In a tractor's oil-bath chain case the slack lower run of a 16B chain can sag on to the steel floor where this bends down into a 17° slope, and a wear piece must catch it first. Measured down the slope from that bend, and across from the case's inner wall, the chain is 36 mm wide and centred at 43 mm, and passes about 20 mm above the floor at its nearest when taut. Two posts, 16 mm thick and 15 mm high, tapped for M8 screws with 24 mm washers, stand at 50 and 190 mm down the slope, 82 mm across; the chain moves at up to 1.8 m/s, the oil warms by 60 K, and 200 pieces are needed a year.

The chain only rests here with its own weight, a few newtons, so sliding matters more than strength. Acetal slides well on oiled steel and stands the warm oil. At 200 a year I rout it from sheet, with no mould.

It is 240 × 74 mm and 15 mm thick, flush with the posts. That leaves about 5 mm under the taut chain, so it touches only when the chain sags. Both ends slope down by 8 mm over 30 mm, so a link can't catch on an edge in either direction of travel.

The two holes lie to one side, where screw heads and washers clear the chain. They are 17.5 mm round 16 mm posts. Over the 140 mm between them acetal grows by 140 × 0.00011 × 60 = 0.9 mm, less than 0.5 at each post, and the play is 0.75.

CAD program (CadQuery, mm):

```python
"""Chain guide. The slack run's plates slide on it, in the oil, before they can reach the case's floor.

Drawn level, about the middle of its underside: x points up the slope, with the bend at x = 120,
and y away from the case's inner wall, whose face lies at y = -59.
"""

import cadquery as cq

CLEAR = {3: 3.4, 4: 4.5, 5: 5.5, 6: 6.6, 8: 9, 10: 11, 12: 13.5, 14: 15.5, 16: 17.5}
GUIDE = (240, 74, 15)
GUIDE_BEVEL = (30, 8)
GUIDE_BOLTS = [(70, 23), (-70, 23)]

(length, width, height), (run, drop) = GUIDE, GUIDE_BEVEL
half = [(length / 2, 0), (length / 2, height - drop), (length / 2 - run, height)]

guide = (
    cq.Workplane("XZ")
    .polyline(half + [(-x, z) for x, z in half[::-1]])
    .close()
    .extrude(width / 2, both=True)
    .copyWorkplane(cq.Workplane("XY", origin=(0, 0, height)))
    .pushPoints(GUIDE_BOLTS)
    .hole(CLEAR[16])  # room to grow with the oil's warmth
)

result = guide
```
